Rain and dust must stay out round a removable side panel on a field robot, two panels a machine and ten machines a year. The closed panel is 478 wide with its top edge at 682 above the ground, and its inner face stops 2 mm from a fixed frame that reaches 12 mm inward behind the panel's sides and top; below, the opening ends at a sill whose top is at 388, which needs no seal. The panel comes off often for battery service, and its clamping is light: a hook at the top and two screws at the foot.

A light panel can't squash hard rubber, so the seal is closed-cell EPDM foam, which also soaks up no water. It is 3 mm thick in a 2 mm gap, a squeeze of one third.

It is cut in one piece from self-adhesive sheet, as a frame with two legs and a top. That leaves no butt joint at the upper corners, where water arrives first. With 20 a year the sheet wasted in the middle matters less than a leak.

The strip is 10 wide on the 12 mm lap and keeps 1 mm from both edges, so it neither peels at the opening nor shows in the seam. The legs end at 389, 1 mm above the sill. Being stuck to the fixed frame, it stays out of harm's way when the panel is laid on the ground.

CAD program (FreeCAD, mm):

```python
"""Panel gasket. Closed-cell EPDM foam, which the panel squeezes by a third.
Drawn lying flat: x is the height above the ground, y = 0 the panel's middle, and z = 0 the face that is stuck to the fixed frame."""

import FreeCAD as App
import Part
from FreeCAD import Vector

DOOR_W = 478
DOOR_TOP = 682
JAMB_FOOT = 389
GASKET = (10, 3)
inside = -1 - GASKET[0]
outside = -1
t = GASKET[1]


def block(beyond):
    half, top = DOOR_W / 2 + beyond, DOOR_TOP + beyond
    return Part.makeBox(top - JAMB_FOOT, 2 * half, t, Vector(JAMB_FOOT, -half, 0))


frame = block(outside).cut(block(inside))
corners = [e for e in frame.Edges
           if abs(e.CenterOfMass.z - t / 2) < 0.01 and e.CenterOfMass.x > JAMB_FOOT + 1]
result = frame.makeFillet(1.5, corners)

Part.show(result)
```
